- Job: one end of a metal bellows coupling. It grips a motor or screw shaft and passes torque to a thin steel bellows, without play.
- Datum: the plane where the bellows' cuff stops against the hub.
- Cuff: 29.5 mm bore, 0.12 mm wall, straight for 4.0 mm from the datum. The bellows' first flank crosses 4.5 mm from the datum.
- A steel ring, 29.84 mm bore and 3.8 mm wide, goes over the cuff, must stop at the same plane, and is then squeezed down with about 15 kN in all.
- Shaft: plain steel, 10 mm h6, degreased, 15 mm long from the hub's outer end. It must not be marked, and its fit must survive the squeezing of the ring.
- Clamp screw: ISO 4762 M3 × 10, class 12.9, at 2.3 Nm (3.1 to 4.3 kN), reached from the side.
- Torque: 7.5 Nm, reversing, up to 6,000 rpm.
- Room: 12.5 mm outward from the datum, 36 mm across. Mass 25 g at most.
- Dry indoor use, -20 to 100 °C. 8,000 a year.

The clamp has to bend while the cuff's seat stays round, so I separate them. A 1.2 mm slit and a 0.8 mm cross slot free a 7.4 mm wide jaw that hangs on a web. The screw sits 11 mm from the axis and the web's pivot 12 mm opposite, so 3.1 kN presses the shaft with 5.9 kN. At a friction of 0.15 that holds 8.8 Nm.

Under the screw head the seat sees 290 MPa or more at the highest pull. That calls for 7075-T6, turned from bar, then slotted, drilled, tapped and slit on the mill, and anodised except in bore and thread.

The spigot is 29.46 mm across, a push fit in the cuff, with a relief groove so that the cuff reaches the shoulder. A 16 mm recess, 6 mm deep, keeps the ring's squeeze off the H7 bore. The 30.8 mm outside stops the ring and covers the screw head.

CAD program (CadQuery, mm):

```python
"""Hub: its outer end lies on z = 0 and the brief's datum, the shoulder, on z = HUB_L, with the spigot pointing up."""

import math
import cadquery as cq

HUB_D, HUB_L, RIM_CHAMFER = 30.8, 10, 0.7
BORE, BORE_CHAMFER = 10, 0.4  # ISO 286 H7, for a degreased h6 motor shaft
SPIGOT_L, LEAD_IN = 4, 0.3
RECESS_D, RECESS_DEPTH, RECESS_R = 16, 6, 0.4  # the spigot springs under the ring, clear of the shaft
RELIEF_W, RELIEF_DEPTH = 0.8, 0.2  # lets the cuff reach the shoulder
JAW_W, SLOT_W, SLOT_PAST = 7.4, 0.8, 1.8  # the cross slot ends a little past the axis
SLIT_W, SLIT_DEPTH, SLIT_END, SAW_D = 1.2, 7.8, 14.2, 40  # the saw's run-out leaves the jaw's web
SAW_Z = SLIT_DEPTH - SAW_D / 2
SAW_X = math.sqrt((SAW_D / 2) ** 2 - SAW_Z**2) - SLIT_END
SCREW_X, SCREW_Z, SEAT_H, COUNTERBORE = 11, JAW_W / 2, 3.6, 5.8
CLEARANCE = 3.4  # ISO 273 medium for M3
THREAD = 3
CUFF_BORE = 29.5
PUSH_FIT = 0.04  # the spigot's play in the cuff before swaging
SPIGOT_D = CUFF_BORE - PUSH_FIT
SEAT = cq.Workplane("XZ", origin=(SCREW_X, -SEAT_H, SCREW_Z))

hub = cq.Workplane("XY").circle(HUB_D / 2).extrude(HUB_L)
hub = hub.faces("<Z").edges().chamfer(RIM_CHAMFER)

# Spigot with its relief
hub = (
    hub.faces(">Z").workplane()
    .circle(SPIGOT_D / 2 - RELIEF_DEPTH).extrude(RELIEF_W)
    .faces(">Z").workplane()
    .circle(SPIGOT_D / 2).extrude(SPIGOT_L - RELIEF_W)
    .faces(">Z").edges().chamfer(LEAD_IN)
)

# Recess, down to the cross slot
hub = hub.faces(">Z").workplane().hole(RECESS_D, RECESS_DEPTH)
hub = hub.edges(
    cq.selectors.NearestToPointSelector((0, 0, HUB_L + SPIGOT_L - RECESS_DEPTH))
).fillet(RECESS_R)
hub = hub.faces(">Z").edges(cq.selectors.RadiusNthSelector(0)).chamfer(BORE_CHAMFER)

# Bore
hub = hub.faces(">Z").workplane().hole(BORE)
hub = hub.faces("<Z").edges(cq.selectors.RadiusNthSelector(0)).chamfer(BORE_CHAMFER)

# Cross slot
hub = hub.cut(
    cq.Workplane("XY")
    .box(HUB_D, HUB_D, SLOT_W, centered=(True, False, False))
    .translate((0, SLOT_PAST - HUB_D, JAW_W))
)

# Slit
hub = hub.cut(
    cq.Workplane("XZ")
    .center(SAW_X + HUB_D / 2, SAW_Z)
    .slot2D(HUB_D + SAW_D, SAW_D)
    .extrude(SLIT_W / 2, both=True)
)

# Counterbore and clearance hole in the jaw, M3 through the fixed half
hub = (
    hub.cut(SEAT.circle(COUNTERBORE / 2).extrude(HUB_D))
    .cut(SEAT.circle(CLEARANCE / 2).extrude(-SEAT_H))
    .cut(SEAT.circle(THREAD / 2).extrude(-HUB_D))
)

result = hub
```
